Smooth-barrelled inductive sensors, Ø8, must be held beside a gripper's cylinder, and a fitter must be able to slide each one lengthwise and fix it again without disturbing its mount. The place for the holder is a flat-floored pocket, 18 mm across and 14 mm along the sensor, its corners rounded to 2 mm. Measured from the pocket's middle, the sensor's axis runs 4.8 mm above the floor, and two M2.5 threads lie 5.7 mm to one side, 3 mm before and behind the middle. The gripper's rim is 15.3 mm above the floor and nothing should stand out past it. The robot's movements and a tug on the cable are the only loads, indoors and dry. Three go on each of 500 grippers a year, 1,500 in all.

Holding and clamping are kept apart: two screws on one side fix the block, and a third on the other side closes a slit on the sensor. The sensor can then be reset while the block stays put.

6061-T6 is strong enough for these small loads. The Ø8 bore is reamed while the piece is still solid; the outside, holes and slit follow.

- The block is 17 × 13 mm, which leaves 0.5 mm at each side in the pocket. Its corners, rounded to 0.5 mm, clear the pocket's by only 0.09 mm, less than the 0.1 mm that the screws' holes let it shift. They should be rounded to 1.5 mm before it is made, which leaves 0.5 mm there too.
- At 9.8 mm high it leaves 1.0 mm over the sensor and sinks the screw heads 2.5 mm, flush with the top.
- The 0.8 mm slit lies level with the bore's axis and runs from it to one side only.
- The screw holes stand 5.7 mm from the middle and clear the bore by 0.35 mm, their head seats by 0.18 mm. These walls are thin, so the screws are tightened lightly.

The part in CadQuery (millimetres):

```python
"""Sensor holder."""

import cadquery as cq

EDGE = 0.3
SENSOR_R = 49.5
SENSOR_D = 8
HOLDER_R = 44.7
HOLDER_W = 17
HOLDER_L = 13
HOLDER_T = 9.8
HOLDER_CORNER = 0.5
HOLDER_M, HOLDER_SCREW_X, HOLDER_SCREW_Y = 2.5, 5.7, 3
HOLDER_SEAT_D, HOLDER_SEAT_DEPTH = 4.7, 2.5
HOLDER_HOLE_D = 2.7
SLIT_W = 0.8
SLIT_Z = 4.4
FIXING_SPOTS = [(-HOLDER_SCREW_X, side * HOLDER_SCREW_Y) for side in (-1, 1)]

holder = (
    cq.Workplane("XY")
    .box(HOLDER_W, HOLDER_L, HOLDER_T, centered=(True, True, False))
    .edges("|Z")
    .fillet(HOLDER_CORNER)
    .faces("<Y")
    .workplane(origin=(0, 0, SENSOR_R - HOLDER_R))
    .hole(SENSOR_D)
    .faces("<Y")
    .edges("%CIRCLE")
    .chamfer(EDGE)
)

slit = cq.Workplane("XY", origin=(0, 0, SLIT_Z)).box(
    HOLDER_W, 2 * HOLDER_L, SLIT_W, centered=(False, True, False)
)

holder = (
    holder.cut(slit)
    .faces(">Z")
    .workplane(origin=(0, 0, 0))
    .pushPoints(FIXING_SPOTS)
    .cboreHole(HOLDER_HOLE_D, HOLDER_SEAT_D, HOLDER_SEAT_DEPTH)
    .faces(">Z")
    .workplane(origin=(0, 0, 0))
    .pushPoints([(HOLDER_SCREW_X, 0)])
    .cboreHole(HOLDER_HOLE_D, HOLDER_SEAT_D, HOLDER_SEAT_DEPTH, depth=HOLDER_T - SLIT_Z)
    .faces(">Z")
    .workplane(origin=(0, 0, 0))
    .pushPoints([(HOLDER_SCREW_X, 0)])
    .hole(HOLDER_M)
)

result = holder
```
